Coloured light at the front and rear tells people what the robot is doing. Design the cover that softens it.

The light comes from an LED strip, 10 mm wide and 270 mm long, stuck lengthwise on a flat plastic wall. The LEDs stand 2.5 mm off the wall, one every 25 mm. Measured from the strip's middle, the wall's top edge is 7 mm up, and screw washers begin 139 mm to either side. The strip's socket starts 136 mm out at one end and must stay free for its plug.

There is no load beyond a wiping hand. Disinfectant gets on it. Each robot takes two, so 200 a year.

The section is the same from end to end, so this is an extrusion in opal polycarbonate, sawn to length. I cut it at 270 mm: it covers the strip and stops 1 mm before the socket.

It is a channel 14 mm wide, which just reaches the wall's top edge, and 8 mm high. With 1 mm walls there are 12 mm inside for the 10 mm strip. The outer corners are bevelled by 2 mm, with the inside following. It has no clips or screws: the 1 mm edges of its two sides are glued to the wall, which is enough against a wiping hand.

The opal face is 4.5 mm above the LEDs. With LEDs 25 mm apart that softens the points but won't blend them into an even line, which is good enough for a signal.

CAD program (build123d, mm):

```python
"""End diffuser.

The origin is on the wall at the strip's middle: x runs along the strip, y up the wall and z out from it.
"""

from collections import namedtuple
from build123d import *

Fender = namedtuple("Fender", "face ledge apron start end upstand screws light")
END_FENDER = Fender(face=438, ledge=60, apron=96, start=-224, end=183, upstand=158, screws=(-145, 145), light=270)
DIFFUSER = (14, 8)
DIFFUSER_WALL = 1


def along(x):
    """The upright plane at x, with y and z as its coordinates."""
    return Plane.YZ.offset(x)


def prism(plane, corners, amount, radius=0, mode=Mode.ADD):
    with BuildSketch(plane) as outline:
        Polygon(*corners, align=None)
        if radius:
            fillet(outline.vertices(), radius)
    extrude(outline.sketch, amount, dir=plane.z_dir, mode=mode)


def diffuser_section():
    x, h, wall = DIFFUSER[0] / 2, DIFFUSER[1], DIFFUSER_WALL
    half = [(x - 2.4, h - wall), (x - wall, h - 2.4), (x - wall, 0), (x, 0), (x, h - 2), (x - 2, h)]
    return half + [(-a, b) for a, b in half[::-1]]


length = END_FENDER.light

with BuildPart() as channel:
    prism(along(-length / 2), diffuser_section(), length)

result = channel.part
```
